A front bumper bar must be held ahead of a robot's body on its left side. Heights are from the ground, widths from the centreline, and depths forward from the body's front wall.

- Wall: two M5 threads at 38 mm, 119 and 152 mm high. A cable gland reaches 24 mm from the centreline.
- Bar: 20 mm high, from 110 to 130 mm. Its rear face is 65 mm forward. One M5 screw comes through it from the front, at 149 mm, 120 mm high.
- A lamp support, 34 mm wide, is welded behind the bar's seat, centred on that screw.
- A capped socket at 89.5 mm, 169 mm high, must stay open to the fingers. Its cap is 30 mm across.
- Worst load: 455 N rearward at the bar's screw, when the bar's end catches a post.
- Wet litter, ammonia and washing.
- One to a robot, ten a year.

The bar's screw is 111 mm further out than the wall's screws, so the load bends whatever joins them. A cranked strip with two folds does it in one piece: a foot on the wall, an arm at 40°, and a seat behind the bar.

The bending moment at the foot's fold is 455 × 103 mm = 47 N m. With a height of 51 mm and 4 mm thickness that gives 47,000 / 136 = 346 MPa. S355 only just carries this, and the tie of the bar to its other support is my reserve. It is laser cut, folded, drilled, and powder coated against the wet.

The arm tapers from 51 to 20 mm in height as the moment falls. The taper also keeps its edge below the socket's cap; at full height it would stand in front of it.

The foot's holes are 6 mm, to let the M5 screws find their threads. The seat is tapped M5 for the bar.

The model, in CadQuery:

```python
"""Left bracket. The origin lies on the ground, on the centreline, 299 mm behind the body's front wall; the front is -y, left is -x."""

import math
import cadquery as cq

TUB_FRONT = -299
BAR_H = 20
BAR_T = 10
BAR_Z = 110
BAR_FRONT = -374
BAR_BACK, BAR_TOP, BAR_MID = BAR_FRONT + BAR_T, BAR_Z + BAR_H, BAR_Z + BAR_H / 2
BRACKET_T, BRACKET_BEND, BRACKET_H, BRACKET_ANGLE, BRACKET_HOLE = 4, 8, 51, 40, 6
BRACKET_FROM, BRACKET_FOLD, BRACKET_SCREW_X, BRACKET_SCREW_Z = 30, 50, 38, (119, 152)
SHELF_W = 34
LAMP_X = 149


def fold_corners(line, t, r):
    """Each corner of a folded sheet's two faces with its radius; the metal lies to the left of the line."""
    points = [cq.Vector(*p) for p in line]
    ways = [(b - a).normalized() for a, b in zip(points, points[1:])]
    near, far = [], []
    for k, p in enumerate(points):
        a, b = ways[max(k - 1, 0)], ways[min(k, len(ways) - 1)]
        turn = a.cross(b).z
        radii = (0, 0) if abs(turn) < 1e-9 else (r + t, r) if turn > 0 else (r, r + t)
        near.append((p, radii[0]))
        far.append((p + cq.Vector(-a.y - b.y, a.x + b.x) * (t / (1 + a.dot(b))), radii[1]))
    return near + far[::-1]


def folded(line, t, r, z, height):
    """A sheet folded along a line, standing at z."""
    corners = fold_corners(line, t, r)
    sheet = (
        cq.Workplane("XY", origin=(0, 0, z))
        .polyline([(p.x, p.y) for p, _ in corners])
        .close()
        .extrude(height)
    )
    for p, radius in corners:
        if radius:
            corner = cq.selectors.NearestToPointSelector((p.x, p.y, z + height / 2))
            sheet = sheet.edges("|Z").edges(corner).fillet(radius)
    return sheet


def front_wall(out=0):
    return cq.Workplane("XZ", origin=(0, TUB_FRONT - out, 0))


def make_right_bracket():
    slope, back = math.radians(BRACKET_ANGLE), BAR_BACK + BRACKET_T
    arm = (TUB_FRONT - back) / math.sin(slope)
    knee, end, top = BRACKET_FOLD + arm * math.cos(slope), LAMP_X + SHELF_W / 2, BAR_Z + BRACKET_H
    start, stop = (BRACKET_BEND + BRACKET_T) * math.tan(slope / 2), arm - BRACKET_BEND * math.tan(slope / 2)
    line = [(end, back), (knee, back), (BRACKET_FOLD, TUB_FRONT), (BRACKET_FROM, TUB_FRONT)]
    arm_plane = cq.Plane(
        origin=(BRACKET_FOLD, TUB_FRONT, 0),
        xDir=(math.cos(slope), -math.sin(slope), 0),
        normal=(-math.sin(slope), -math.cos(slope), 0),
    )
    taper = (  # the arm tapers
        cq.Workplane(arm_plane)
        .polyline([(start + 1, top), (stop - 1, BAR_TOP), (2 * arm, BAR_TOP), (2 * arm, top)])
        .close()
        .extrude(arm / 2, both=True)
    )
    return (
        folded(line, BRACKET_T, BRACKET_BEND, BAR_Z, BRACKET_H)
        .edges("|Y").edges("<X").fillet(3)
        .cut(taper)
        .copyWorkplane(front_wall(BRACKET_T))
        .pushPoints([(BRACKET_SCREW_X, z) for z in BRACKET_SCREW_Z])
        .hole(BRACKET_HOLE, BRACKET_T)
        .copyWorkplane(front_wall(TUB_FRONT - BAR_BACK))
        .pushPoints([(LAMP_X, BAR_MID)])
        .hole(5, BRACKET_T)  # M5
    )


result = make_right_bracket().mirror("YZ")
```
